- Body of a small right-angle gearbox. It holds three shaft arms in a T. Datum: the point where the two shaft axes cross, at 90 degrees.
- In-line arms: one bearing each, 12 mm across and 3.5 wide, with a 13.6 x 0.8 flange that bears on an outward face 25.0 from the datum.
- Third arm: two such bearings, back to back. Their flanges bear through rings 13.8 across on an inward face at 20.4 and an outward face at 24.9.
- Inside turn two gears, 21 across, reaching 18 from the datum. They are set and greased by hand in place.
- Loads at stall: 210 N and 130 N, in opposite directions, on the third arm's pair. Up to 165 N on each other bearing.
- Customers clamp the body or drill it themselves. At most 30 mm thick, and light.
- Indoors, dry. 3,000 a year.

Flange faces 25 mm from the crossing suggest 50 mm square tube, which brings all the walls in one piece and leaves two open sides for setting and greasing the gears. I take extruded 6063-T6 with a 5 mm wall and saw it 25 mm deep. With the axes at mid-depth, the 21 mm gears stay 2 mm inside each face, and the two faces serve for clamping. The fourth wall stays whole for the customer's holes.

The three seats are reamed to 11.99 mm, a light press that does not pinch the thin rings. They are plain through holes, so the opposed pair can be reamed in one pass.

The third wall has to be 4.5 mm thick between its faces. Spot faces 14.5 mm across, 0.1 deep outside and 0.4 inside, give that and clear the 13.8 mm rings. Both are measured from the outside, so variation in the tube's wall does not matter.

CAD program (OpenSCAD, mm):

```openscad
// Frame. The origin is in the middle of the lower sawn face; the shaft axes cross 12.5 above it, at CENTRE.

$fn = 96;

FRAME = 50;
WALL = 5;
DEPTH = 25;
AXIS_Z = DEPTH / 2;
SPOT_D = 14.5;
SPOT_OUTSIDE = 0.1;
SPOT_INSIDE = 0.4;
BEARING_D = 12;
SEAT_D = BEARING_D - 0.01;  // ISO 286 M7: a tighter seat would pinch the thin ring
INNER_SPOT_AT = FRAME / 2 - WALL + SPOT_INSIDE;
OUTER_SPOT_AT = FRAME / 2 - SPOT_OUTSIDE;
CENTRE = [0, 0, AXIS_Z];
LEFT = 180;
RIGHT = 0;
FRONT = -90;
eps = 0.01;

// A place on one of the three arms of the T, with z pointing outward.
module along(way, distance) {
    translate(CENTRE)
        rotate([0, 90, way])
            translate([0, 0, distance])
                children();
}

difference() {
    linear_extrude(DEPTH)
        difference() {
            square(FRAME, center = true);
            square(FRAME - 2 * WALL, center = true);
        }

    for (way = [LEFT, RIGHT, FRONT])
        along(way, FRAME / 2 - WALL - eps)
            cylinder(d = SEAT_D, h = WALL + 2 * eps);

    along(FRONT, INNER_SPOT_AT - SPOT_INSIDE - eps)
        cylinder(d = SPOT_D, h = SPOT_INSIDE + eps);

    along(FRONT, OUTER_SPOT_AT)
        cylinder(d = SPOT_D, h = SPOT_OUTSIDE + eps);
}
```
